- The upper half of a small wire clamp that sits on circuit boards in a robot arm. It presses three wires down on their bed.
- Datum: the flat tops of two round bosses, 6 mm across and 16 mm apart. They take thread-forming screws of 2.5 mm with 4.4 mm heads.
- Between the bosses lie three 2.4 mm wires at 2.5 mm pitch, their tops 1.4 mm below the datum.
- A rubber pad, 9 × 6 × 2 mm, will be stuck to the underside, so the wires sink 0.6 mm into it.
- Other wires loop close by and may rub on this part.
- It must not conduct. Closed housing, dry, about 60 °C.
- Seven per arm: 4,200 a year.

A plain flat bridge does the job, because the bosses already set the height. Screwed down until it stops on them, it leaves the pad's face 2 mm below the datum, 0.6 mm into the wires, however hard the fitter turns the screws.

It lies among live contacts, so it is plastic, and it has to keep pressing when warm. I take glass-filled PA6 and mould it at 4,200 a year. The shape is a slot 24 mm long, 8 mm wide and 2.5 mm thick, with full round ends that cover the bosses. The underside is flat, for the pad's glue and for the bosses.

Two 2.8 mm holes, 16 mm apart, clear the 2.5 mm screws and leave 2.6 mm of plastic on each side. The upper edges are rounded to 1 mm, so a wire that loops over them isn't chafed. Without undercuts, the mould opens straight.

The model, in CadQuery:

```python
"""Cable saddle."""

import cadquery as cq

HOLDER = dict(wide=8, thick=2.5, edge=1, span=16)  # and its saddle
SADDLE_SCREW = dict(clear=2.8)

saddle = (
    cq.Workplane("XY")
    .slot2D(HOLDER["span"] + HOLDER["wide"], HOLDER["wide"])
    .extrude(HOLDER["thick"])
    .faces(">Z")
    .edges()
    .fillet(HOLDER["edge"])
    .faces(">Z")
    .workplane(origin=(0, 0, HOLDER["thick"]))
    .rarray(HOLDER["span"], 1, 2, 1)
    .hole(SADDLE_SCREW["clear"])
)

result = saddle
```
